This rod joins the piston of a gripper to its cross head. Zero is the piston's top face, z up. The piston has a 10 mm socket 8.5 mm deep, sealed by a 10 x 1.5 O-ring, and an M6 x 16 screw comes up through its floor. The cross head's underside is at z = 74.5, with a 10 mm pilot bore 2.5 mm deep and an M8 thread above it to z = 91.5. Over the stroke a 14 mm plain bush and a 14 mm polyurethane lip seal touch the rod between z = 20 and 72. The rod pulls with up to 1.7 kN and pushes with 1.3 kN; side loads are small. It has to be tightened into the cross head to 15 Nm before the piston goes on, and the seal is later slipped over it from the piston end. Filtered air, 500 a year.

The seal and bush want a hard, rust-free surface, so the rod is 420 stainless, turned on quenched and tempered bright bar and ground to 13.97 mm.

Each end centres on a ground 9.97 mm spigot and bears on a shoulder, so the threads don't have to centre anything. The spigot in the piston is 8 mm long and holds an M6 thread 12 mm deep. At the top an M8 stud follows a 2 mm pilot. Its relief, 6.2 mm in diameter, is the weakest section: 1,680 / 30 = 56 MPa from the pull, besides some 310 MPa from tightening.

For the 15 Nm I mill two flats, 12 mm across, at the piston end. They fade out by z = 12, below the lowest point that the bush reaches. They run out in R8 instead of a step, so the lip seal slides over them unharmed. Long tapers on spigot and shoulder open the O-ring and the seal as they go on.

CAD program (CadQuery, mm):

```python
"""Piston rod."""

import cadquery as cq

M6 = (6, 1, 5)
M8 = (8, 1.25, 6.8)
EDGE = 0.5  # chamfer on outside edges
LEAD = 0.4  # lead-in of seats and spigots
PIVOT_Z = 136
DROP = 15.5
OVERTRAVEL = 3
DRIVE_Z = PIVOT_Z - DROP
DRIVER_BELOW = 8.5
DRIVER_ABOVE = 8.5
DRIVER_H = DRIVER_BELOW + DRIVER_ABOVE
RING_Z = 3
RING_T = 2
ROD_D = 14
BUFFER_T = 4
BUFFER_RECESS = 5
CAP_FLOOR = 4
CAP_Z = RING_Z + RING_T
PISTON_H = 26.5
SPIGOT_D = 10
SPIGOT_L = 8
SPIGOT_PLAY = 0.03
BUFFER_Z = CAP_Z + CAP_FLOOR - BUFFER_RECESS
PISTON_Z = BUFFER_Z + BUFFER_T + OVERTRAVEL
ROD_Z = PISTON_Z + PISTON_H
ROD_L = DRIVE_Z - DRIVER_BELOW - ROD_Z
ROD_PLAY, ROD_LEAD = 0.03, 1.5  # f7, and the tapers that pass the rod seal and the O-ring
ROD_THREAD, ROD_DRILL = 12, 15  # M6
PILOT_L = 2
STUD_L = DRIVER_H - 0.2
STUD_RELIEF_D = 6.2
STUD_RELIEF_W = 2.5
FLATS, FLATS_L, FLATS_R = 12, 8, 8  # they run out in a radius, over which the seal slides as it is fitted


def section(*points):
    """Half section of a round piece, from (diameter, z) points."""
    return cq.Workplane("XZ").polyline([(d / 2, z) for d, z in points]).close()


d, spigot = ROD_D - ROD_PLAY, SPIGOT_D - SPIGOT_PLAY
pilot, tip, start = ROD_L + PILOT_L, ROD_L + STUD_L, (M8[0] - STUD_RELIEF_D) / 2
rod = section(
    (0, -SPIGOT_L), (spigot - 2 * EDGE, -SPIGOT_L), (spigot, ROD_LEAD - SPIGOT_L), (spigot, 0),
    (d - 2 * EDGE, 0), (d, ROD_LEAD), (d, ROD_L),
    (spigot, ROD_L), (spigot, pilot - LEAD), (spigot - 2 * LEAD, pilot),
    (STUD_RELIEF_D, pilot), (STUD_RELIEF_D, pilot + STUD_RELIEF_W), (M8[0], pilot + STUD_RELIEF_W),
    (M8[0], tip - start), (STUD_RELIEF_D, tip), (0, tip),
).revolve(360, (0, 0, 0), (0, 1, 0))
flats = (
    cq.Workplane("YZ")
    .rarray(FLATS + 2 * FLATS_R, 1, 2, 1)
    .slot2D(2 * FLATS_L + 2 * FLATS_R, 2 * FLATS_R, 90)
    .extrude(ROD_D / 2, both=True)
)

result = (
    rod.cut(flats)
    .faces("<Z").workplane(origin=(0, 0, 0)).hole(M6[2], ROD_DRILL)
    .faces("<Z").workplane(origin=(0, 0, 0)).hole(M6[0], ROD_THREAD)
)
```
